- Carries a finger's sliding rod on the back of a hand, and lets it swivel 8° either way to follow the finger.
- Datum: swivel axis at x = 0, on the underside; x toward the wrist.
- Two standoffs, 4.2 mm across, rise 3 mm from the plate at x = 0 and -12.5. Their M3 button heads are 5.7 across and 1.65 high.
- A 1 mm shim, 6.2 wide, goes on the standoffs either under this part or over it, to set the height.
- The rod is 3 wide and 4 high, its axis at z = 7. A closed groove underneath, 1.5 wide and 0.8 deep, is for limiting its travel.
- Two caps hold the rod down, centred at x = -19.5 (5 long) and 10.5 (9 long), with M1.6 screws at y = ±4.2.
- The rod brings 1 N m in pitch.
- The next finger's swivel is 14.2 mm to the side.
- No grease; 40 a year.

The rod's 1 N m needs a long bearing, but the base must stay low and narrow. I make it 37 mm long and about 12 mm wide. The rod touches only two lands at the ends, 30 mm between their middles, so each end takes about 33 N, one down on its land and the other up on its cap. Between them the top drops to 3.8 mm.

PTFE-filled acetal slides dry on the rod and turns dry on the standoffs. A 4.3 mm hole is the swivel, and an arc slot round the front standoff stops it at 8°.

Under the screw heads the web is 1.85 mm. With the 1 mm shim that makes 2.85 mm below heads at 3 mm, so 0.15 mm stays free and the base can turn. The heads end 0.29 mm under the rod in the lower setting. A blind 1.2 mm hole near the front holds a dowel for the rod's groove.

Hole, slot and the caps' screw holes are machined from one zero: the lands are flat, so it is the caps that keep the rod in line with the swivel.

The part in FreeCAD (millimetres):

```python
"""Guide base. About its swivel, on its underside. The rod slides on its two lands."""

import math
import FreeCAD as App
import Part
from FreeCAD import Vector

SWIVEL = 8
M16 = 1.6
STANDOFF_D = 4.2
CHANNEL_H = 4.12
DOWEL_D = 1.2
DOWEL_L = 4
DOWEL_UP = 0.7
REAR_HEIGHT = 7  # the rear rod's axis over its base's underside
BASE_L, BASE_W, BASE_WAIST, BASE_RAIL, BASE_BLEND = 37, 12.4, 9.4, 3.8, 6  # a low, waisted shoe under each rear rod, with a land at each end
BASE_PIVOT, BASE_SLOT, BASE_HOLE, BASE_WEB = 22, 12.5, 4.3, 1.85  # the pivot from the front, the slot from the pivot; web and shim have 0.15 of play under the screws
BASE_DOWEL, BASE_LANDS, BASE_ROOM_R, BASE_FLOOR = 2, (5, 9), 3.3, REAR_HEIGHT - CHANNEL_H / 2
CAP_W = 11.6
CAP_HUMP = 5.2
CAP_R = 1.7
CAP_SCREW = 4.2
CAPS = {"Front guide": (BASE_LANDS[0], BASE_LANDS[0] / 2 - BASE_PIVOT), "Rear guide": (BASE_LANDS[1], BASE_L - BASE_PIVOT - BASE_LANDS[1] / 2)}  # length, and middle from the pivot


def polar(radius, degrees):
    return Vector(radius * math.cos(math.radians(degrees)), radius * math.sin(math.radians(degrees)), 0)


def rounded(corners):
    """A face through (x, y, radius) corners."""
    points = [Vector(x, y, 0) for x, y, _ in corners]
    arcs = []
    for i, (_, _, radius) in enumerate(corners):
        corner = points[i]
        back = (points[i - 1] - corner).normalize()
        onward = (points[(i + 1) % len(points)] - corner).normalize()
        inward = (back + onward).normalize()
        half = back.getAngle(onward) / 2
        run = radius / math.tan(half)
        arcs.append((corner + back * run, corner + inward * (radius / math.sin(half) - radius), corner + onward * run))
    edges = []
    for i, arc in enumerate(arcs):
        edges.append(Part.LineSegment(arcs[i - 1][2], arc[0]).toShape())
        edges.append(Part.Arc(*arc).toShape())
    return Part.Face(Part.Wire(edges))


def base_outline():
    front, back = -BASE_PIVOT, BASE_L - BASE_PIVOT
    side = [(front, CAP_W / 2, CAP_R), (1 - BASE_SLOT, BASE_W / 2, BASE_BLEND), (BASE_ROOM_R, BASE_WAIST / 2, BASE_BLEND), (CAPS["Rear guide"][1] + 1, BASE_W / 2, CAP_R), (back, CAP_HUMP / 2 + 1, CAP_R)]
    return rounded([*[(x, -y, r) for x, y, r in side], *reversed(side)])


def base_room_outline():
    """Room over the web for the two screws' heads and the shim, as the base swivels."""
    corners = [Vector(0, 0, 0), *[polar(BASE_SLOT, 180 + side * SWIVEL) for side in (-1, 1)]]
    return Part.Face(Part.makePolygon([*corners, corners[0]])).makeOffset2D(BASE_ROOM_R)


def base_slot_outline():
    """The front standoff runs in it; its ends are the swivel's stops."""
    half = SWIVEL - math.degrees((BASE_HOLE - STANDOFF_D) / 2 / BASE_SLOT)
    r = BASE_HOLE / 2
    start, end = 180 - half, 180 + half
    inner, outer = BASE_SLOT - r, BASE_SLOT + r
    arcs = [
        Part.Arc(polar(outer, start), polar(outer, 180), polar(outer, end)),
        Part.Arc(polar(outer, end), polar(BASE_SLOT, end) + polar(r, end + 90), polar(inner, end)),
        Part.Arc(polar(inner, end), polar(inner, 180), polar(inner, start)),
        Part.Arc(polar(inner, start), polar(BASE_SLOT, start) + polar(r, start - 90), polar(outer, start)),
    ]
    return Part.Face(Part.Wire([arc.toShape() for arc in arcs]))


def cap_screws():
    return [(x, side * CAP_SCREW) for _, x in CAPS.values() for side in (1, -1)]


base = base_outline().extrude(Vector(0, 0, BASE_FLOOR))
base = base.cut(Part.makeCylinder(BASE_HOLE / 2, BASE_FLOOR + 2, Vector(0, 0, -1)))
slot = base_slot_outline().extrude(Vector(0, 0, BASE_FLOOR + 2))
base = base.cut(slot.translated(Vector(0, 0, -1)))
for x, y in cap_screws():
    base = base.cut(Part.makeCylinder(M16 / 2, BASE_FLOOR + 2, Vector(x, y, -1)))

base = base.cut(Part.makeBox(BASE_L - sum(BASE_LANDS), BASE_W, BASE_RAIL, Vector(BASE_LANDS[0] - BASE_PIVOT, -BASE_W / 2, BASE_RAIL)))
room = base_room_outline().extrude(Vector(0, 0, BASE_RAIL))
base = base.cut(room.translated(Vector(0, 0, BASE_WEB)))
base = base.cut(Part.makeCylinder(DOWEL_D / 2, DOWEL_L, Vector(BASE_DOWEL - BASE_PIVOT, 0, BASE_FLOOR + DOWEL_UP - DOWEL_L)))

result = base.removeSplitter()
Part.show(result)
```
